The impeller of a small waterjet, 50 mm in diameter, turns at up to 16,000 rpm in sandy sea water at 1.5 bar and needs a close, replaceable wall around it. With x measured aft from the transom's outer face, its blades run from x = -5 to 12. Ahead is a 58 mm socket in the intake duct, with its mouth at -5 and its floor at -14, reached through a 59 mm hole in the transom. Behind, the stator's 57.95 mm spigot has its end face at 14 and a 63 mm shoulder at 19. Four M4 screws on a 70 mm circle, the first 20° above the starboard horizontal, clamp stator and ring to the duct, and a 6 mm cooling tube passes 35 mm to port. The maker builds 200 a year.

Everything that matters here is round and concentric, so I turn the ring from 6061-T6 tube. Hard anodising, 25 µm, resists the sand; the faces that bear on duct and stator stay bare.

The bore is 50.6 mm, which leaves 0.3 mm at the blades' tips, and runs from x = -14 to 14, past both ends of the blades. The front spigot, 57.95 mm, stands on the socket's floor, so the transom's thickness does not shift the pump. An O-ring groove at x = -9 seals it; under the groove 2.2 mm of wall remains.

A recess of 58 mm, 3 mm deep, centres the stator, whose face lands on the step at x = 14. The screws' clamping force thus runs from metal to metal. The 80 mm flange, 6 mm thick, guides the screws through 4.5 mm holes and the tube through one of 6.5 mm.

The part in CadQuery (millimetres):

```python
"""Wear ring. Z is the brief's x, aft from the transom's outer face; X points to starboard and Y up."""

import cadquery as cq

PUMP_BORE = 50.6
SPIGOT_D, SPIGOT_X, RING_FLANGE, RECESS = 58, -14, 6, 3
STATOR_X = 14
PUMP_FLANGE_D, PUMP_PCD, PUMP_CLOCK = 80, 70, 20
TAP = (-PUMP_PCD / 2, 0)
TAP_D = 6
SLIP = 0.05  # play of a spigot in its socket
EDGE_BREAK = 0.5
GROOVE_W = 2.7  # for O-rings of 2 mm cord


def turned(profile):
    """A body of revolution about Z from (diameter, z) corners."""
    return (
        cq.Workplane("XZ")
        .polyline([(d / 2, z) for d, z in profile])
        .close()
        .revolve(360, (0, 0, 0), (0, 1, 0))
    )


def groove(outer, root, z):
    return [(outer, z - GROOVE_W / 2), (root, z - GROOVE_W / 2), (root, z + GROOVE_W / 2), (outer, z + GROOVE_W / 2)]


RING_SEAL_X, RING_END, BARREL_D = -9, STATOR_X + RECESS, 63

part = turned([
    (PUMP_BORE, SPIGOT_X),
    (SPIGOT_D - 1, SPIGOT_X),
    (SPIGOT_D - SLIP, SPIGOT_X + 1),
    *groove(SPIGOT_D - SLIP, SPIGOT_D - 3, RING_SEAL_X),
    (SPIGOT_D - SLIP, 0),
    (PUMP_FLANGE_D, 0),
    (PUMP_FLANGE_D, RING_FLANGE),
    (BARREL_D, RING_FLANGE),
    (BARREL_D, RING_END),
    (SPIGOT_D + 1, RING_END),
    (SPIGOT_D, RING_END - 0.5),
    (SPIGOT_D, STATOR_X),
    (PUMP_BORE, STATOR_X),
])

outermost = cq.selectors.RadiusNthSelector(-1)
barrel = part.faces(">Z").edges(outermost)
part = part.edges(outermost).add(barrel).chamfer(EDGE_BREAK)

screws = (
    cq.Workplane("XY")
    .polarArray(PUMP_PCD / 2, PUMP_CLOCK, 360, 4)
    .circle(4.5 / 2)
    .extrude(RING_FLANGE)
)
tap = cq.Workplane("XY").center(*TAP).circle((TAP_D + 0.5) / 2).extrude(RING_FLANGE)

result = part.cut(screws).cut(tap)
```
